Two upright posts on a disinfectant sprayer each need a foot that joins the post tube to a sheet-metal top. That makes 20 feet a year.

Heights in mm from the top's surface, on the post's axis:
- The tube is 25 outside with a 1.5 wall. Its lower end stands 5 high, and it must be held upright and permanently.
- Three M4 pan-head screws, heads 8 across, enter threads in the top on a 76 circle, 120 degrees apart.
- A rubber grommet sits in the top under the post, 23 across and 1.5 high. Hoses or a cord pass through it into the tube.
- A hand pushing on the head above brings 6.3 N m to the foot.
- Room: 92 across, and 35 high below the tube's cable opening.
- Wet chlorine-based mist settles here and is wiped off, so the shape should shed water.

The foot is round and carries a round tube, so it is turned from aluminium bar in one chucking, and the three 4.5 mm holes are drilled in a jig.

The tube sits in a 25.2 mm bore, which leaves 0.1 mm all round for retaining compound. The bore runs from 5 to 25 mm high. Over that length 6.3 N m becomes a couple of roughly 480 N on a 13 mm arm, which tube and neck bear easily. Below it the bore narrows to 23.5 mm. This makes a ledge that sets the tube's height, and still clears the 23 mm grommet.

The base is 90 mm across and 2.5 mm thick at the rim, flat where the screw heads bear. A curved dome rises from there to the 28 mm neck. It thickens the foot where the bending is greatest and lets water run off. The part is coated white against the mist, with the 25.2 mm bore masked. A coat of about 0.07 mm there would leave only 0.03 mm for the compound, which would then hold to paint and not to metal.

The part in FreeCAD (millimetres):

```python
"""Post flange."""

import FreeCAD as App
import Part
from FreeCAD import Vector
from math import cos, radians, sin

CLEARANCE = {3: 3.4, 4: 4.5, 5: 5.5, 6: 6.6}
POST_HOLE = 23.5
FLANGE_D, FLANGE_T, FLANGE_H, FLANGE_PCD, FLANGE_ANGLES = 90, 2.5, 25, 76, (90, 210, 330)
DOME, NECK_D = [(29.5, FLANGE_T), (24, 12), (14, 16.5)], 28
TUBE_D = 25
TUBE_Z = 5
BOND = 0.1


def polar(r, angle):
    return r * cos(radians(angle)), r * sin(radians(angle))


FLANGE_HOLES = [polar(FLANGE_PCD / 2, a) for a in FLANGE_ANGLES]

r, neck, seat = FLANGE_D / 2, NECK_D / 2, TUBE_D / 2 + BOND
outline = [DOME[2], (neck, FLANGE_H - 0.4), (neck - 0.4, FLANGE_H), (seat + 0.4, FLANGE_H), (seat, FLANGE_H - 0.4), (seat, TUBE_Z), (POST_HOLE / 2, TUBE_Z),
           (POST_HOLE / 2, 0), (r, 0), (r, FLANGE_T - 1), (r - 1, FLANGE_T), DOME[0]]
lines = Part.makePolygon([Vector(x, 0, z) for x, z in outline])
dome = Part.Arc(*[Vector(x, 0, z) for x, z in DOME]).toShape()
profile = Part.Face(Part.Wire(lines.Edges + [dome]))
flange = profile.revolve(Vector(0, 0, 0), Vector(0, 0, 1), 360)

holes = [Part.makeCylinder(CLEARANCE[4] / 2, FLANGE_T, Vector(x, y, 0)) for x, y in FLANGE_HOLES]
flange = flange.cut(holes)

result = flange
Part.show(result)
```
